A robot's wrist ends in an open can. The part to design closes it, carries the force sensor outside and holds the sensor's electronics inside. Zero is the can's end face; depths run inward.

- Can: 64 mm outside, bore 58.1 mm, with six countersunk M3 screws coming in radially at a depth of 4.5 mm.
- Sensor: 45 mm across, on the outside, with three M3 threads, 6 mm deep, on a 36 mm circle.
- Electronics: 38 × 30 × 14 mm, with two ears for M2.5 screws 52 mm apart. The sensor's and the gripper's leads pass between the two, through an insulating bush 9 mm across and 5 mm long.
- Room: 35 mm deep inside, up to 5 mm outside, and no wider than the can.
- Load: 7 N m of bending at the sensor. It is also the measuring path, so nothing may shift.
- Quantity: 10 a year.

Everything here is round about one axis, and the sensor's face must be true to the can. That makes it a turned part, in 6061.

A flange 3 mm thick and 64 mm across seats on the can's end. Behind it a 58 mm spigot, 10 mm long, fits the bore with 0.1 mm of play. Six radial M3 threads go right through its 6 mm wall.

The floor is 5 mm thick. M3x10 screws driven from inside therefore reach 5 mm into the sensor's 6 mm threads. A 9 mm hole in the middle takes the leads' bush, which is bonded in.

The spigot is bored to 46 mm to save weight. Its rim is then just wide enough for the electronics' two M2.5 threads at 52 mm spacing, 3 mm from either edge. The module bridges the cup, so the sensor's screw heads and the leads have the space below it.

The model, in CadQuery:

```python
"""Sensor mount. z runs into the can, whose end face lies at z = 2.5; the sensor's seat is at z = -0.5."""

import math
import cadquery as cq

PITCH = {2.5: 0.45, 3: 0.5, 4: 0.7, 5: 0.8, 6: 1.0, 8: 1.25}
TAP_DRILL = {2.5: 2.05, 3: 2.5, 4: 3.3, 5: 4.2, 6: 5.0, 8: 6.8}
CLEAR = {2.5: 2.9, 3: 3.4, 4: 4.5, 5: 5.5, 6: 6.6, 8: 9.0}
LEAD_IN = 0.5

SEAT = 58  # the diameter that fits the can's bore
COLLAR = 64
SCREWS = 6
SHELL_STOP = 2.5
SCREW_ROW = 7
CAN_END = 72
MOUNT_SPIGOT = 10
MOUNT_END = 75
SENSOR_CIRCLE = 36
INTERFACE_PITCH = 52

PLUG_FLOOR = SHELL_STOP + 2
PLUG_BOTTOM = SHELL_STOP + CAN_END - MOUNT_END
PLUG_BORE = 46
PLUG_TOP = SHELL_STOP + MOUNT_SPIGOT


def tapped_blind(size, depth):
    """A blind tapped hole with its mouth at the origin; it ends in the drill's point."""
    d = TAP_DRILL[size]
    drilled = depth + math.ceil(3 * PITCH[size])
    return (
        cq.Workplane("XZ")
        .polyline([
            (0, 0.3), (size / 2, 0.3), (size / 2, -depth), (d / 2, -depth),
            (d / 2, -drilled), (0, -drilled - 0.3 * d),
        ])
        .close()
        .revolve(360, (0, 0), (0, 1))
    )


# Collar, spigot and pocket
mount = (
    cq.Workplane("XY", origin=(0, 0, PLUG_BOTTOM))
    .circle(COLLAR / 2)
    .extrude(SHELL_STOP - PLUG_BOTTOM)
    .faces(">Z").workplane()
    .circle(SEAT / 2)
    .extrude(MOUNT_SPIGOT)
    .faces(">Z").workplane()
    .hole(PLUG_BORE, PLUG_TOP - PLUG_FLOOR)
)
mount = mount.faces("<Z or >Z").edges().chamfer(LEAD_IN)

# Sensor screws and the hole for its shaft
floor_holes = (
    cq.Workplane("XY", origin=(0, 0, PLUG_BOTTOM - 1))
    .polarArray(SENSOR_CIRCLE / 2, 0, 360, 3)
    .circle(CLEAR[3] / 2)
    .extrude(PLUG_FLOOR - PLUG_BOTTOM + 2)
)
shaft_hole = (
    cq.Workplane("XY", origin=(0, 0, PLUG_BOTTOM - 1))
    .circle(9 / 2)
    .extrude(PLUG_FLOOR - PLUG_BOTTOM + 2)
)
mount = mount.cut(floor_holes).cut(shaft_hole)

# Radial M3 threads for the can's screws
rim_hole = (
    cq.Workplane("YZ", origin=(PLUG_BORE / 2 - 1, 0, SCREW_ROW))
    .circle(3 / 2)
    .extrude((SEAT - PLUG_BORE) / 2 + 2)
)
for k in range(SCREWS):
    mount = mount.cut(rim_hole.rotate((0, 0, 0), (0, 0, 1), (180 + 360 * k) / SCREWS))

# M2.5 threads in the spigot's end
for x in (-INTERFACE_PITCH / 2, INTERFACE_PITCH / 2):
    mount = mount.cut(tapped_blind(2.5, 4).translate((x, 0, PLUG_TOP)))

result = mount
```
